Where a bundle of nine cables and air tubes enters a robot's rolling forearm, it must be held on the roll axis so that it only twists. A split rubber bush grips it; the bush needs a 23 mm hole in sheet about 2 mm thick. From the axis, two M4 threads in a cast rib lie 36 mm to the right, one 3 mm above and one 11 mm below. The next clamp, 385 mm further on, turns ±200°. The lines are 3 to 6 mm thick and arrive with plugs already fitted. One serves each of 800 robots a year.

Plugs won't pass a closed 23 mm hole once the other lines are in it, so the hole has to be open at one side. A 7 mm slit lets the thickest line, 6 mm, slip in sideways while its plug stays outside. The slit faces away from the screws, so the path from bush to rib isn't cut.

Around the bush the outline has a radius of 16 mm, which leaves a 4.5 mm rim. From there it tapers to two rounded corners of 5.5 mm radius at the 4.5 mm screw holes.

Held on the axis, a line 5 mm off centre needs only about 0.4 mm more length at 200° of twist, so the bracket sees little pull. Flat 1.9 mm DC01 sheet is stiff enough and suits the bush's groove. It is laser cut and zinc plated.

The model, in build123d:

```python
"""Elbow bracket. The origin lies 30 mm below the roll axis; x runs to the left, y up and z forward, toward the rib."""

import math
from collections import namedtuple
from build123d import *

ELBOW_RISE = 30
LEAD_IN = 0.5
SHEET = 1.9
PITCH = {3: 0.5, 4: 0.7, 5: 0.8, 6: 1, 8: 1.25, 10: 1.5, 12: 1.75}
CLEAR = {3: 3.4, 4: 4.5, 5: 5.5, 6: 6.6, 8: 9, 10: 11}
Z = Vector(0, 0, 1)
ADD = Mode.ADD
CUT = Mode.SUBTRACT


def polar(r, angle, about=(0, 0)):
    return about[0] + r * math.cos(math.radians(angle)), about[1] + r * math.sin(math.radians(angle))


def grid(us, vs):
    return [(u, v) for u in us for v in vs]


def swung(spots, angle, about=(0, 0)):
    """Spots (or circles) turned about the origin, then shifted to about."""
    c, s = polar(1, angle)
    return [(about[0] + u * c - v * s, about[1] + u * s + v * c, *rest) for u, v, *rest in spots]


def disc(d, at=(0, 0)):
    return [(*at, d / 2)]


def rounded(points):
    """The circles of a polygon whose corners are (u, v) or (u, v, radius)."""
    points = [(*p, 0)[:3] for p in points]
    if sum(a[0] * b[1] - a[1] * b[0] for a, b in zip(points, points[1:] + points[:1])) < 0:
        points.reverse()
    circles = []
    for before, (u, v, r), after in zip(points[-1:] + points, points, points[1:] + points[:1]):
        a, b = (Vector(p[0] - u, p[1] - v).normalized() for p in (before, after))
        centre = Vector(u, v) + (a + b).normalized() * (r / math.sin(math.radians(a.get_angle(b)) / 2))
        circles.append((centre.X, centre.Y, math.copysign(r, b.cross(a).Z)))
    return circles


def rect(u0, u1, v0, v1, r=0):
    return rounded([(u0, v0, r), (u1, v0, r), (u1, v1, r), (u0, v1, r)])


def tangents(circles):
    """The straight runs of a string round circles, each from one circle to the next."""
    runs = []
    for (u0, v0, r0), (u1, v1, r1) in zip(circles, circles[1:] + circles[:1]):
        out = math.degrees(math.atan2(v1 - v0, u1 - u0) - math.acos((r0 - r1) / math.hypot(u1 - u0, v1 - v0)))
        runs.append((Vector(polar(r0, out, (u0, v0))), Vector(polar(r1, out, (u1, v1)))))
    return runs


def outline(circles):
    """The face that a string makes round circles (u, v, r), anticlockwise; a negative r is a hollow."""
    if len(circles) == 1:
        return Face(Wire.make_circle(circles[0][2], Plane((*circles[0][:2], 0))))
    runs, edges = tangents(circles), []
    for (a, b), (c, _) in zip(runs, runs[1:] + runs[:1]):
        edges.append(Edge.make_line(a, b))
        if (c - b).length > 1e-6:
            edges.append(Edge.make_tangent_arc(b, b - a, c))
    return Face(Wire(edges))


def pad(site, circles, height, mode=ADD, draft=0):
    """Extrudes an outline from a face, outward or (negative) inward."""
    sketch, way = site.plane * outline(circles), site.way * math.copysign(1, height)
    extrude(sketch if sketch.normal_at().dot(way) > 0 else -sketch, abs(height), dir=way, taper=draft, mode=mode)


def spin(profile, at=Location(), mode=ADD):
    """Revolves a profile of (r, z) or (r, z, radius) about the z axis of a place."""
    revolve(at * (Plane.XZ * outline(rounded(profile))), Plane(at).location.z_axis, mode=mode)


Hole = namedtuple("Hole", "kind site spots d depth cored", defaults=[0])


def hole_profile(hole):
    """Half the section of a hole. A blind thread is drilled three pitches deeper, a blind dowel hole 1 mm."""
    r, depth = hole.d / 2, hole.depth
    if hole.kind in ("tap", "ream"):
        core, more = (r - PITCH[hole.d] / 2, 3 * PITCH[hole.d]) if hole.kind == "tap" else (r - 0.1, 1)
        return [(0, 0), (r, 0), (r, -depth), (core, -depth), (core, -depth - more), (0, -depth - more - core * math.tan(math.radians(20)))]
    if hole.kind == "ream in a jig":
        return [(0, 0), (r, 0), (r, -depth - 1), (0, -depth - 1 - r * math.tan(math.radians(31)))]
    mouth = [(r + LEAD_IN, 0), (r, -LEAD_IN)] if hole.kind == "seat" else [(r, 0)]
    return [(0, 0), *mouth, (r, -depth), (0, -depth)]


def machine(cuts):
    """Takes faces, pockets, bores and holes off the part, one after the other."""
    for cut in cuts:
        with BuildPart() as tool:
            if isinstance(cut, Hole):
                spin(hole_profile(cut))
            else:
                pad(cut.site, cut.circles, cut.rise)
                if cut.island:
                    pad(cut.site, cut.island, cut.rise, CUT)
        with Locations(*([cut.site.at(spot) for spot in cut.spots] if isinstance(cut, Hole) else [Location()])):
            add(tool.part, mode=CUT)


Stop = namedtuple("Stop", "inner outer start end thick buffer")  # radii, angles of the square ends, thickness; each buffer's width, height and thickness
J4 = (0, ELBOW_RISE)
ELBOW_BRACKET_SCREWS = grid([-36], (19, 33))


def sector(inner, outer, start, end):
    """A piece of a ring between two angles."""
    arcs = [Edge.make_three_point_arc(*[polar(r, a) for a in (p, (p + q) / 2, q)]) for r, p, q in ((outer, start, end), (inner, end, start))]
    return Face(Wire([arcs[0], Edge.make_line(arcs[0] @ 1, arcs[1] @ 0), arcs[1], Edge.make_line(arcs[1] @ 1, arcs[0] @ 0)]))


Plate = namedtuple("Plate", "thick edge holes cuts", defaults=[(), ()])  # edge and holes are outlines


def holes(spots, d):
    return [disc(d, spot) for spot in spots]


SMALL_BUSH = (15, 23)


def bracket(bush, edge, screws, d, slit, at=(0, 0)):
    return Plate(SHEET, edge, [disc(bush[1], at), swung(rect(0, bush[1], -3.5, 3.5), slit, at), *holes(screws, CLEAR[d])])


ELBOW_BRACKET = bracket(SMALL_BUSH, [(*J4, 16), *[(*spot, 5.5) for spot in ELBOW_BRACKET_SCREWS[::-1]]], ELBOW_BRACKET_SCREWS, 4, 0, J4)


def blank(plate):
    """The face that the laser cuts."""
    with BuildSketch() as sketch:
        add(sector(*plate.edge[:4]) if isinstance(plate.edge, Stop) else outline(plate.edge))
        for hole in plate.holes:
            add(outline(hole), mode=CUT)
    return sketch.face()


plate = ELBOW_BRACKET

with BuildPart() as part:
    extrude(blank(plate), plate.thick, dir=Z)
    machine(plate.cuts)

result = part.part
```
